A delivery robot's scanning lidar must look exactly level through a slot in the base, and this part carries it. The lidar weighs 110 g; its base is 48 mm square, with M3 threads on a 36 mm square. Three fixed upright studs, M4 with 16 mm of thread, stand round its centre: one 36 mm to each side and 7 ahead, and one 33 behind. The fitter must be able to tilt the lidar both ways after assembly. Shocks from the bumper don't reach the studs. The yearly number is 2,000.

With about 1 N to carry, this only has to be flat and reach three studs. I cut it from 2 mm 5052 by laser, with no bend, so nothing can spoil its flatness.

A square of 52 mm backs the lidar's base. From it two ears reach sideways and one tongue reaches back, each 14 mm wide with a round end about its stud, which leaves room for an M4 nut 7 mm across flats.

The holes are 4.5 mm, so the shelf can tilt a little on the studs between a nut below and a nut above. The rear stud is 40 mm from the line of the other two. One turn of its nuts, 0.7 mm, tilts the lidar by 1 degree, and one flat by 0.17.

Four 3.4 mm holes take the lidar's screws from below.

The model, in CadQuery:

```python
"""Lidar shelf. Carries the lidar on three stands of its own, clear of all that the bumper loads.

The robot drives toward -y. The origin lies midway between its drive wheels, 179 behind the lidar's centre, and level with the shelf's underside.
"""

import cadquery as cq

SIDES = (1, -1)  # the robot's left and right


def both(*points):
    """Each point and its mirror image across the robot."""
    return [(side * p[0], *p[1:]) for p in points for side in SIDES]


def four(x, y, at=(0, 0)):
    return [(at[0] + i * x, at[1] + j * y) for j in (-1, 1) for i in SIDES]


CLEAR = {3: 3.4, 4: 4.5, 5: 5.5, 6: 6.6, 10: 10.5}  # clearance holes
LIDAR_Y = -179
LIDAR_BASE = 48
LIDAR_SCREWS = four(18, 18, (0, LIDAR_Y))
SHELF_T = 2
LIDAR_STANDS = [*both((36, -186)), (0, -146)]

(x, y), _, (_, rear) = LIDAR_STANDS
shelf = (
    cq.Workplane("XY")
    .moveTo(0, LIDAR_Y)
    .rect(LIDAR_BASE + 4, LIDAR_BASE + 4)
    .extrude(SHELF_T)
    .edges("|Z")
    .fillet(4)
    .moveTo(0, y)
    .slot2D(2 * x + 14, 14)
    .extrude(SHELF_T)
    .moveTo(0, rear - 10)
    .slot2D(20 + 14, 14, 90)
    .extrude(SHELF_T)
)
for places, d in ((LIDAR_SCREWS, CLEAR[3]), (LIDAR_STANDS, CLEAR[4])):
    shelf = shelf.cut(cq.Workplane("XY").pushPoints(places).circle(d / 2).extrude(SHELF_T))

result = shelf
```
